We need a tie across the nose of a small inspection robot, to hold its two side rails at their distance. The rails' inner faces are 178 mm apart. Each is 3 mm thick and has a countersunk hole for an M3 x 10 screw, on one common line across the robot.

Take that line as the datum. A servo's flat face stands 4 mm behind it, and the screw heads of a camera board 6 mm ahead. Other screw heads lie 10 mm above. When the robot drops 0.3 m, the tie may see 500 N along its length, pull or push. The nose is damp inside. We build 100 robots a year, with one tie in each.

The gap between servo and camera is 10 mm, so a square 10 mm bar won't go in. I take flat 6061 bar, 6 x 10 mm, sawn to 178 mm. It leaves 1 mm to the servo and 3 mm to the camera's screws.

Pushed with 500 N, a bar this long could buckle across its thin side. With pinned ends it holds π² x 69,000 x 180 / 178² = 3.9 kN, so 6 mm is ample. In pull, the section beside the thread has about 53 mm², or 9 MPa.

Each end has an M3 thread 10 mm deep in a hole drilled 12 mm deep. The screw reaches 7 mm in, so it tightens on the rail and never bottoms. The thread leaves 1.5 mm of wall on each side. Sawing, drilling and tapping are all the work there is.

The model, in CadQuery:

```python
"""Nose strut."""

import cadquery as cq

SIDES = (">Y", "<Y")  # left, right
RAIL_IN = 89
BRACE = 10
BRACE_THREAD = 10
STRUT_T = 6

thickness = STRUT_T

bar = cq.Workplane("XY").box(thickness, 2 * RAIL_IN, BRACE)
for side in SIDES:
    bar = bar.faces(side).workplane().hole(3, BRACE_THREAD)
    bar = bar.faces(side).workplane().hole(2.5, BRACE_THREAD + 2)

result = bar
```
